- A scanner shelf stands out at each end of a robot, below the bumper, and gets bumped. This part leads the push into the hull.
- Datum: ground below the robot's centre; y outward to the shelf, z up, x across, in mm.
- Shelf: top face z 40, back edge y 407, aluminium, open to welding. An upright sheet stands on it at y 445 and is screwed to the bumper's arms above, so that the shelf hangs from them. Cables come down to z 58 at y 428.
- Hull: flat underside at z 130 as far as y 356, with M6 threads at x ±11, y 332.
- Load: 1,000 N on the shelf's outer edge, toward the robot.
- Wet, dirty, and the first thing that stones hit.
- Two per robot, 300 a year; the shelf must come off for repair.

The shelf is 90 mm below the hull and ahead of it, so a sloping strut is the short way up. I fold one strip of 5052-H32 into two flats and a slope of 55°. The lower flat is welded to the shelf, and the upper one is screwed under the hull through two 6.6 mm holes, so the shelf can still come off.

The slope turns the bump into thrust: 1,000/cos 55.2° = 1,750 N. On 44 × 5 mm that is only 8 MPa of plain compression; bending at the folds comes on top. Because the thrust points upward, it presses the upper flat against the hull and doesn't pull on the screws. At its other end it pushes the shelf down with 1,000 × tan 55.2° = 1,440 N, which the upright sheet takes up to the bumper.

The 5 mm sheet gets an inside radius of 7 mm at both bends. The lower flat ends at y 434, 11 mm short of the upright sheet, and its top at z 45 stays below the cables. It is laser cut and tumbled before welding.

CAD program (CadQuery, mm):

```python
"""Bracket stay."""

import math

import cadquery as cq

CLEAR = {3: 3.4, 4: 4.5, 5: 5.5, 6: 6.6, 8: 9}  # ISO 273 clearance holes
BELLY = 130
PLATE_T = 5
SHELF_Z = 40
STEM_HALF = 22
STAY_YS, STAY_R, STAY_SCREWS = (434, 413, 354, 320), 7, [(-11, 332), (11, 332)]  # ends and bends of the stay from shelf to belly

shelf_end, shelf_bend, belly_bend, belly_end = STAY_YS
under_belly = BELLY - PLATE_T
slope = math.atan2(under_belly - SHELF_Z, shelf_bend - belly_bend)
miter = PLATE_T * math.tan(slope / 2)  # shift in y of the upper corner at each bend

line = [(belly_end, under_belly), (belly_bend, under_belly), (shelf_bend, SHELF_Z), (shelf_end, SHELF_Z)]
other = [
    (belly_end, BELLY),
    (belly_bend + miter, BELLY),
    (shelf_bend + miter, SHELF_Z + PLATE_T),
    (shelf_end, SHELF_Z + PLATE_T),
]

# The folded sheet, with sharp bends
stay = cq.Workplane("YZ").polyline(line + other[::-1]).close().extrude(STEM_HALF, both=True)

# Inner and outer radius of each bend
for (y, z), radius in [
    (line[1], STAY_R),
    (other[1], STAY_R + PLATE_T),
    (other[2], STAY_R),
    (line[2], STAY_R + PLATE_T),
]:
    stay = stay.edges(cq.selectors.NearestToPointSelector((0, y, z))).fillet(radius)

# Screw holes into the belly
screws = (
    cq.Workplane("XY")
    .workplane(offset=BELLY)
    .pushPoints(STAY_SCREWS)
    .circle(CLEAR[6] / 2)
    .extrude(-PLATE_T)
)

result = stay.cut(screws)
```
